- Job: body of a 60 mm square servo motor. It holds the stator, carries its heat away and joins the front flange to the rear housing.
- Datum: z runs back from the mounting face. The flange's joint is at z = 10, the housing's at 99.5.
- Steel stator: diameter 56.09 +0.07/−0.01, z = 27 to 75, fitted from the front. In use both reach up to 100 °C.
- Spigots: 4 long, for bores of 56 (front) and 55 (rear).
- M3 screws at both ends: (26.7, 16.4) and its quarter turns.
- Four M5 mounting bolts on a 70 circle need head room behind the flange.
- On top: a 10 mm lead bush at z = 88; M2 screws of the power socket's base at x ±7.8, z 76.5 and x ±15, z 86.4; an M2.5 earth screw at x −7.5, z 93. The base's gasket seals round the bush and the earth screw; the M2 screws lie outside it.
- Loads: 3.8 N·m, 54 W.
- Oil mist, IP65; 100,000 a year.

The section is the same from end to end, so I extrude it in 6063-T6, saw it, bore it and paint it. A casting's draft would eat the wall, which is only 2 mm at the middle of each side.

The corners are relieved to a 5 mm radius round each M5 bolt, which clears a cap head and still leaves 2 mm to the bore.

The thin wall has no room for screws that would hold the stator, so the frame is shrunk on. A bore of 56 +0.02/0 is 0.06 to 0.16 tight. At 100 °C the aluminium outgrows the steel by 0.05, which leaves at least 0.01. The rear bore of 55 leaves a 0.5 mm shoulder at z = 75, where the stack stops.

The M3 threads sit in the thick part beside each relief, with about 1.8 mm to the bore and 1.5 mm to the nearest flute. The M2 holes at x ±15 are blind. The front pair and the earth hole go through, so the front pair's threads need sealant. Fine flutes run along the ledges.

CAD program (FreeCAD, mm):

```python
"""Stator frame."""

import math
import FreeCAD as App
import Part
from FreeCAD import Vector

SIDE, LEDGE, RELIEF_R, EDGE_BREAK = 60, 19.75, 5, 0.6  # the body's square section with its relieved corners
LEAD_IN = 0.4
PITCH = {2: 0.4, 2.5: 0.45, 3: 0.5, 4: 0.7}
TIE_AT = (26.7, 16.4)  # one of four tie screws, a quarter turn apart
TIE_TAP, TIE_DRILL = 8.5, 10.5
FRAME_Z0, FRAME_Z1 = 10, 99.5
FRAME_BORE, FRAME_REAR_BORE = 56, 55
FLUTES, FLUTE_R = (26, 28.1), 0.45  # fine lines along each ledge
POWER_Z = 88
LEAD_HOLE_D = 10
EARTH_AT = (-7.5, 93)
STACK_Z = 27
STACK_L = 48
STACK_END = STACK_Z + STACK_L
BASE_SCREWS = [(7.8, -11.5), (15, -1.6)]
BASE_TAP, BASE_DRILL = 4.2, 5  # the rear pair is blind


def slope(depth, angle):
    return depth * math.tan(math.radians(angle))


def both_sides(points):
    """A left half's points and their mirror images, in order round the outline."""
    return points + [(-x, y) for x, y in reversed(points)]


def turned(points):
    """Revolves a section of (radius, z) points about Z."""
    corners = [Vector(r, 0, z) for r, z in points]
    section = Part.Face(Part.makePolygon(corners + corners[:1]))
    return section.revolve(Vector(0, 0, 0), Vector(0, 0, 1), 360)


def tapped(thread, depth, drilled, origin, direction):
    """A blind tapped hole from origin along direction, ending in the drill's point."""
    core = (thread - PITCH[thread]) / 2
    hole = turned([
        (0, 0),
        (thread / 2, 0),
        (thread / 2, depth),
        (core, depth),
        (core, drilled),
        (0, drilled + slope(core, 20)),
    ])
    hole.Placement = App.Placement(origin, App.Rotation(Vector(0, 0, 1), direction))
    return hole


TIES = [(TIE_AT[0], TIE_AT[1]), (-TIE_AT[1], TIE_AT[0]), (-TIE_AT[0], -TIE_AT[1]), (TIE_AT[1], -TIE_AT[0])]


def motor_section(z):
    """The body's square section, relieved at the corners for the mounting bolts."""
    half = SIDE / 2
    diagonal = math.sqrt(0.5)
    edges = []
    at = Vector(half, EDGE_BREAK - LEDGE, z)

    def line(x, y):
        nonlocal at
        end = Vector(x, y, z)
        edges.append(Part.makeLine(at, end))
        at = end

    def arc(mid_x, mid_y, x, y):
        nonlocal at
        end = Vector(x, y, z)
        edges.append(Part.Arc(at, Vector(mid_x, mid_y, z), end).toShape())
        at = end

    # one side and the relieved corner after it
    outer, inner = half - EDGE_BREAK, LEDGE - EDGE_BREAK
    bulge = EDGE_BREAK * diagonal
    line(half, inner)
    arc(outer + bulge, inner + bulge, outer, LEDGE)
    for along in reversed(FLUTES):
        line(along + FLUTE_R, LEDGE)
        arc(along, LEDGE - FLUTE_R, along - FLUTE_R, LEDGE)
    centre = LEDGE + RELIEF_R
    line(centre, LEDGE)
    arc(centre - RELIEF_R * diagonal, centre - RELIEF_R * diagonal, LEDGE, centre)
    for along in FLUTES:
        line(LEDGE, along - FLUTE_R)
        arc(LEDGE - FLUTE_R, along, LEDGE, along + FLUTE_R)
    line(LEDGE, outer)
    arc(inner + bulge, outer + bulge, inner, half)

    outline = [e.rotated(Vector(0, 0, 0), Vector(0, 0, 1), 90 * i) for i in range(4) for e in edges]
    return Part.Face(Part.Wire(outline))


def frame_bore():
    """From the front: the stator's seat, the shoulder that it stops on, and the seat of the rear spigot."""
    front, rear = FRAME_BORE / 2, FRAME_REAR_BORE / 2
    return [(front + LEAD_IN, FRAME_Z0), (front, FRAME_Z0 + LEAD_IN), (front, STACK_END), (rear, STACK_END), (rear, FRAME_Z1 - LEAD_IN), (rear + LEAD_IN, FRAME_Z1)]


def make_stator_frame():
    frame = motor_section(FRAME_Z0).extrude(Vector(0, 0, FRAME_Z1 - FRAME_Z0))
    frame = frame.cut(turned([(0, FRAME_Z0), *frame_bore(), (0, FRAME_Z1)]))
    holes = [
        tapped(3, TIE_TAP, TIE_DRILL, Vector(x, y, z), Vector(0, 0, way))
        for x, y in TIES
        for z, way in ((FRAME_Z0, 1), (FRAME_Z1, -1))
    ]
    # lead hole, screws of the socket base and earth screw
    inward = Vector(0, -1, 0)
    for x, z in both_sides(BASE_SCREWS[1:]):
        holes.append(tapped(2, BASE_TAP, BASE_DRILL, Vector(x, SIDE / 2, POWER_Z + z), inward))
    through = [(LEAD_HOLE_D / 2, 0, POWER_Z)]
    through += [(2 / 2, x, POWER_Z + z) for x, z in both_sides(BASE_SCREWS[:1])]
    through.append((2.5 / 2, EARTH_AT[0], EARTH_AT[1]))
    for radius, x, z in through:
        holes.append(Part.makeCylinder(radius, SIDE / 4, Vector(x, SIDE / 2, z), inward))
    return frame.cut(holes)


result = make_stator_frame()
Part.show(result)
```
